- Closes the cable window at the back of a robot's base and carries its electrical connectors. 300 a year.
- Datum: window centre, x across, y up. The window is 136 × 166 mm. Round it the iron box has eight M5 threads at (±76, ±91), (±76, 0) and (0, ±91), under a rubber gasket.
- Power connector, outside, centred at (0, −62): needs an opening of 112 × 35 mm and four M4 screws at 130 × 32 mm.
- Signal connector, outside, centred at (0, 2): opening 65 × 35 mm, M4 screws at 83 × 32 mm.
- Battery board, inside, 100 × 54 mm, centred at (0, 50): stands on four M3 threaded posts at 90 × 44 mm.
- An earth wire needs its own M4 screw inside, near (−58, −6).
- Fitters replace connectors and batteries on the installed robot. Weld dust and fume outside.

The plate must seal a window and hold three sets of fittings that get replaced. Everything on it is a flat outline or a hole, so I laser cut it from 4.76 mm S235 and tap it. No bends or tooling are needed.

Steel of that thickness gives the M4 screws more than one diameter of thread. Connectors, board posts and earth screw therefore go straight into the plate, with no loose nuts to drop into the base.

The outline is 166 × 196 mm with 8 mm corners. That overlaps the window by 15 mm on every side and leaves 7 mm from the screw centres to the edge. Eight 5.5 mm clearance holes spread the pressure on the gasket. The two cut-outs have 2 mm corners.

The plate is painted with its threads masked, so the earth screw still makes contact through its thread.

The part in CadQuery (millimetres):

```python
"""Connector plate."""

import cadquery as cq

CLEARANCE = {3: 3.4, 4: 4.5, 5: 5.5, 6: 6.6, 8: 9, 10: 11, 12: 13.5, 14: 15.5}  # ISO 273 medium


def corners(u, v, centre=(0, 0)):
    return [(centre[0] + a * u, centre[1] + b * v) for a, b in ((1, 1), (-1, 1), (-1, -1), (1, -1))]


EARTH_SCREW = 4
PLATE_WIDE, PLATE_HIGH, PLATE_T = 166, 196, 4.76
PLATE_SCREW = 5
PLATE_BOLTS = [*corners(76, 91), (76, 0), (-76, 0), (0, 91), (0, -91)]
SOCKET_AT = {"power": (0, -62), "signal": (0, 2)}  # heavy-duty connectors of two sizes, 24B and 10B: neither hood fits the other
SOCKET_LONG, SOCKET_SPAN = {"power": 112, "signal": 65}, {"power": 130, "signal": 83}  # their cut-outs, and between their screws
SOCKET_WIDE = 35
SOCKET_ACROSS = 32
SOCKET_SCREW = 4
SOCKET_BOLTS = [p for kind, c in SOCKET_AT.items() for p in corners(SOCKET_SPAN[kind] / 2, SOCKET_ACROSS / 2, c)]
BOARD_WIDE = 100
BOARD_HIGH = 54
BOARD_MID = 50
BOARD_SCREW = 3
BOARD_POSTS = corners(BOARD_WIDE / 2 - 5, BOARD_HIGH / 2 - 5, (0, BOARD_MID))
EARTH_BOLT = (-58, -6)

plate = cq.Workplane("XY").rect(PLATE_WIDE, PLATE_HIGH).extrude(PLATE_T).edges("|Z").fillet(8)

for kind, spot in SOCKET_AT.items():
    opening = (
        cq.Workplane("XY")
        .center(*spot)
        .rect(SOCKET_LONG[kind], SOCKET_WIDE)
        .extrude(PLATE_T)
        .edges("|Z")
        .fillet(2)
    )
    plate = plate.cut(opening)

# Clearance holes for the plate's screws, then tapped holes at their thread diameters
for spots, diameter in (
    (PLATE_BOLTS, CLEARANCE[PLATE_SCREW]),
    (SOCKET_BOLTS, SOCKET_SCREW),
    (BOARD_POSTS, BOARD_SCREW),
    ([EARTH_BOLT], EARTH_SCREW),
):
    plate = plate.cut(cq.Workplane("XY").pushPoints(spots).circle(diameter / 2).extrude(PLATE_T))

result = plate
```
